- One of two upright cheeks that hold the camera at a quadcopter's nose. Seen from the side, they are the product's face and should read as a character.
- Datum, in mm: x aft of the craft's centre, z up from its lowest point.
- Below: a 1.6 plate, mid-height z 5.7, with tabs 4 long at x -37 and -30 that reach 2 outward.
- Above: a 1.6 plate, z 30 to 31.6, with a slot 4.2 x 2.2 at x -25.2. Its front edge is notched back to x -29.7, where the cheek may rise past it.
- Three M2 spacers join the cheeks: (-37, 36.8), (-57.2, 16.2), (-45.2, 4.2). A soft bumper wraps the lowest one.
- Camera: M2 side thread at (-40.3, 25.8). Its 12 lens barrel reaches 11.8 ahead. It tilts up to 63° and is held by clamping alone.
- Takes nose-first crashes of a 250 g craft, outdoors.
- Both cheeks should be the same part; 12,000 a year.

A flat profile can be a face at little extra cost, since the router follows any outline and only the features' slots add cutting. I draw an ape's head: the jaw carries the front spacer, the chin sits in the bumper, and the crown carries the top spacer. Narrow slots draw the features, and the camera's screw sits in the eye, a slanted slot 2.2 mm wide.

The sheet is 2 mm glass-epoxy. That matches the lower plate's tabs, so they finish flush, and it fits the upper plate's slot with 0.2 mm of play. Having no hand, the same piece serves left and right.

Two slots of 4.2 x 1.8 mm take the lower tabs, and one tab rises through the upper plate to its top face. These carry crash loads in shear and leave the screws to clamp. Slots and tab shoulders have 0.5 mm radius reliefs, because a round cutter cannot leave a square corner.

With the camera level, the jaw and brow reach just ahead of the lens beside its axis. Tilted up, the lens stands above the edge and is exposed.

The part in CadQuery (millimetres):

```python
"""Side plate. An ape's head in profile; its x and y are the craft's x and z."""

import math

import cadquery as cq

LOWER_T = 1.6
TOP_T = 1.6
SIDE_T = 2
ARM_Z = 6.5
LOWER_Z = ARM_Z - LOWER_T
TOP_Z = 30
PAD_Z = TOP_Z + TOP_T
SIDES = (-1, 1)
M2_CLEAR = 2.2
CROSS_TOP, CROSS_NOSE, CROSS_CHIN = (-37, 36.8), (-57.2, 16.2), (-45.2, 4.2)  # x, z
CAMERA_PIVOT = (-40.3, 25.8)
LOWER_TABS, TOP_TAB, TAB_L, TAB_PLAY, RELIEF_R = (-37, -30), -25.2, 4, 0.2, 0.5


def outline(corners):
    """A closed wire through corners (x, y, radius)."""
    points = [cq.Vector(x, y) for x, y, _ in corners]
    path = cq.Workplane("XY")
    for i, (_, _, radius) in enumerate(corners):
        corner = points[i]
        back = (points[i - 1] - corner).normalized()
        ahead = (points[(i + 1) % len(points)] - corner).normalized()
        half = back.getAngle(ahead) / 2
        start = corner + back * (radius / math.tan(half))
        path = path.lineTo(start.x, start.y) if i else path.moveTo(start.x, start.y)
        if radius:
            middle = corner + (back + ahead).normalized() * (radius / math.sin(half) - radius)
            end = corner + ahead * (radius / math.tan(half))
            path = path.threePointArc((middle.x, middle.y), (end.x, end.y))
    return path.close()


def stroke(points, width):
    """A routed slot along a polyline."""
    body = cq.Workplane("XY")
    for a, b in zip(points, points[1:]):
        dx, dy = b[0] - a[0], b[1] - a[1]
        body = body.union(
            cq.Workplane("XY")
            .pushPoints([((a[0] + b[0]) / 2, (a[1] + b[1]) / 2)])
            .slot2D(math.hypot(dx, dy) + width, width, math.degrees(math.atan2(dy, dx)))
            .extrude(SIDE_T)
        )
    return body


def tab_slot(length, width):
    """A slot for a tab, with a relief for the cutter in each corner."""
    reliefs = (
        cq.Workplane("XY")
        .rarray(length + TAB_PLAY - RELIEF_R, width + TAB_PLAY - RELIEF_R, 2, 2)
        .circle(RELIEF_R)
        .extrude(SIDE_T)
    )
    return cq.Workplane("XY").rect(length + TAB_PLAY, width + TAB_PLAY).extrude(SIDE_T).union(reliefs)


CHIN = [(-40.5, 3, 3), (-44.5, 1.3, 2), (-47.2, 2.6, 1.5), (-48.3, 6.2, 0.6), (-43.3, 6.6, 1)]

front, back = TOP_TAB - TAB_L / 2, TOP_TAB + TAB_L / 2
head = [(-43.3, 11.2, 2), (-47, 15.3, 2), (-50.7, 15.3, 3), (-55, 12, 2), (-58.8, 12.6, 2), (-60.9, 17.2, 2), (-54.3, 22, 1.5), (-53.6, 28, 2), (-45, 33.3, 3), (-42, 34.4, 1.5),
        (-39.8, 38.9, 1.5), (-35.4, 41.5, 1.5), (-32.3, 40, 1.2), (-32.8, 33.5, 2), (-30.6, TOP_Z, 0.9), (front, TOP_Z, 0), (front, PAD_Z, 0.3), (back, PAD_Z, 0.3), (back, TOP_Z, 0),
        (-21.2, TOP_Z, 0.5), (-22.1, 23, 6), (-21, 15, 6), (-22.6, 8, 4), (-26.3, 2, 1), (-31, 3.3, 10)]
slots = [([(-49.7, 24.2), (-49.4, 25.7), (-45.3, 28.5)], 1.3), ([(-47, 21.3), (-46, 20.2), (-42, 20.1)], 1.3), ([(-38.8, 29.2), (-35, 28.8), (-30.6, 24.2)], 1.3),
         ([(-35, 28.8), (-34.2, 22.8), (-36, 21.3)], 1.3), ([(-27, 21), (-24.5, 14.3), (-26.8, 12)], 1.5), ([(-42.4, 24.7), CAMERA_PIVOT], M2_CLEAR)]

plate = outline(CHIN + head).extrude(SIDE_T)
for points, width in slots:
    plate = plate.cut(stroke(points, width))
plate = plate.cut(
    outline([(-41.5, 13.4, 0.5), (-35, 13.4, 1), (-30.7, 19.8, 0.5), (-30.2, 11, 0.8), (-32, 9.6, 0.6), (-35, 11.6, 1)]).extrude(SIDE_T)
)
for x in LOWER_TABS:
    plate = plate.cut(tab_slot(TAB_L, LOWER_T).translate((x, LOWER_Z + LOWER_T / 2, 0)))
plate = plate.cut(
    cq.Workplane("XY")
    .pushPoints([(TOP_TAB + end * (TAB_L + RELIEF_R) / 2, TOP_Z + RELIEF_R / 2) for end in SIDES])
    .circle(RELIEF_R)  # cutter reliefs
    .extrude(SIDE_T)
)
plate = plate.cut(
    cq.Workplane("XY")
    .pushPoints([CROSS_TOP, CROSS_NOSE, CROSS_CHIN])
    .circle(M2_CLEAR / 2)
    .extrude(SIDE_T)
)

result = plate
```
